A toy's arm plugs into its socket and is drawn tight by a hand-turned nut. I need the small piece that keeps that nut on the arm and passes its pull on.

Zero is where the arm's tapered plug begins; count toward the arm. From 0 to 2.5 the arm has a straight stem, 6.4×5.6 with 0.8 corners, in ABS. At 2.5 it steps up to a round neck of 9.4. The plug is slimmer than the stem, so your piece can come on over it, after the nut. The nut's inner flange, with an eye of 9.8, then bears on your piece at 2.5, and its bore, 12.7 there and wider toward the socket, turns round it. The socket's end comes within 0.6 of zero. A firm hand pulls about 70 N. It stays on for life. Two per toy make 200,000 a year.

The stem is ABS, so an ABS ring can be cemented to it, and cement needs no room, which is scarce here. The joint has about 57 mm² (22.6 mm round the stem, 2.5 mm long), so 70 N is 1.2 MPa in shear. The hole leaves 0.05 mm a side for the cement.

The ring fills the whole length from 0 to 2.5 and is 12.4 mm across. That gives the nut's flange 1.3 mm of overlap beyond its eye and leaves 0.1 mm to the turning bore. The rim narrows by 0.1 mm toward the plug so that the ring leaves its mould.

In a gap of 0.1 mm any remnant of a gate on the rim would rub in the nut. One side of the rim therefore has a flat 0.5 mm deep, and the gate sits on it.

CAD program (CadQuery, mm):

```python
"""Collar ring. Cemented on the tongue, it keeps the collar on the link and takes its pull; drawn along z from the root of the wedge."""

import math
import cadquery as cq

DRAFT = 0.6
PLAY = 0.1  # a side, between moulded pieces that slip together
COLLAR_RING_T = 2.5
RING_GATE_FLAT = 0.5  # on the rim of the ring: it keeps the gate's stub clear of the collar that turns round it
DISC_D = 12.4
TONGUE_W = 6.4
TONGUE_H = 5.6


def turned(points):
    """A solid of revolution about z from (radius, height) corners."""
    return cq.Workplane("XZ").polyline(points).close().revolve(360, (0, 0, 0), (0, 1, 0))


def pad(width, depth, radius, start, end, draft=DRAFT):
    """A rounded rectangle at start, wider by the draft toward end."""
    grow = abs(end - start) * math.tan(math.radians(draft))
    sections = [
        cq.Sketch()
        .rect(width + 2 * more, depth + 2 * more)
        .vertices()
        .fillet(radius + more)
        .moved(cq.Location(cq.Vector(0, 0, z)))
        for z, more in ((start, 0), (end, grow))
    ]
    return cq.Workplane("XY").placeSketch(*sections).loft(ruled=True)


def tongue(more=0):
    """The straight part of the link's tongue, or with play the room for it in the collar ring."""
    return pad(TONGUE_H + 2 * more, TONGUE_W + 2 * more, 0.8 + more, 0, COLLAR_RING_T)


ring = turned([(0, 0), (DISC_D / 2 - 0.05, 0), (DISC_D / 2, COLLAR_RING_T), (0, COLLAR_RING_T)])
gate_flat = (
    cq.Workplane("XY", origin=(DISC_D / 2 - RING_GATE_FLAT, 0, 0))
    .box(RING_GATE_FLAT, DISC_D, COLLAR_RING_T, centered=(False, True, False))
)

result = ring.cut(gate_flat).cut(tongue(PLAY / 2))
```
